The free end of a floor robot's brush roller needs closing, and it needs a journal. Your part goes in the end of the roller's core and holds a steel pin, 3 x 14 mm with 6 mm of knurl at one end, which runs in a fixed block.

Measure from the core's end face, outward positive. The core is 18 mm across. Its bore is 7.6 mm round, crossed by a slot 4.4 mm wide and 12.4 mm long with round ends, and narrows inward by half a degree a side. The block's face is at 5.5 mm. It has a 3.2 mm bore and is 8 mm long. From 3.5 mm outward, a guard covers everything beyond 9 mm from the axis.

The roller turns at 1,200 rpm. If it jams, about 5 N lands sideways on this end. Hair winds up here, and the roller is rinsed at times. We build 100,000 robots a year, with one of these in each.

The cap must sit square in the core and hold the pin on the axis. It is an ABS injection moulding with a plug, a flange and a boss in one.

The plug copies the bore with 0.04 mm all round at the mouth for adhesive and goes 6 mm deep. Its slotted shape keeps it from turning. It is hollow, to keep the walls thin, apart from a core of 6.4 mm round the pin.

The flange is 20 mm across and 2 mm thick. It stands 1 mm proud of the core all round and ends 1.5 mm before the guard.

The boss carries on to 5.2 mm, 0.3 mm short of the block, so little of the pin is bare for hair to wind on. The hole is 2.96 mm and starts 1.8 mm inside the core, so it is 7 mm deep. The pin is pressed in by 6.8 mm, which leaves 6.9 mm to run in the block.

The part in CadQuery (millimetres):

```python
"""Roller end cap."""

import cadquery as cq

THIN = 2.0
DRAFT = 0.6
CORE_R = 9
CORE_HALF = 67.5
CORE_BORE = 7.6
CORE_KEYWAY = (4.4, 12.4)
CAP_DEPTH = 6
BLOCK_Y = (73, 81)


def core_prism(plane, inset, taper, angle=0):
    """The keyed core section, extruded from the plane by the depth of the cap, with draft."""
    wide, long = CORE_KEYWAY
    key = plane.slot2D(long - 2 * inset, wide - 2 * inset, angle).extrude(CAP_DEPTH, taper=taper)
    return plane.circle(CORE_BORE / 2 - inset).extrude(CAP_DEPTH, taper=taper).union(key)


def roller_cap():
    """A flange and a hollow plug that is keyed in the end of the core; z runs outward."""
    flange = cq.Workplane("XY").circle(CORE_R + 1).extrude(THIN)
    plug = core_prism(cq.Workplane("YX"), 0.04, 0.8)
    hollow = core_prism(cq.Workplane("XY", origin=(0, 0, -CAP_DEPTH)), 1.3, DRAFT, angle=90)
    return flange.union(plug.cut(hollow))


def make_roller_end_cap():
    inner_boss = cq.Workplane("YX").circle(6.4 / 2).extrude(3.2, taper=DRAFT)
    outer_boss = (
        cq.Workplane("XY", origin=(0, 0, THIN))
        .circle(6.4 / 2)
        .extrude(BLOCK_Y[0] - CORE_HALF - 0.3 - THIN, taper=1)
    )
    bore = (
        cq.Workplane("XY", origin=(0, 0, -1.8))
        .circle(2.96 / 2)
        .extrude(BLOCK_Y[0] - CORE_HALF + 1.8)
    )
    return roller_cap().union(inner_boss).union(outer_boss).cut(bore)


result = make_roller_end_cap()
```
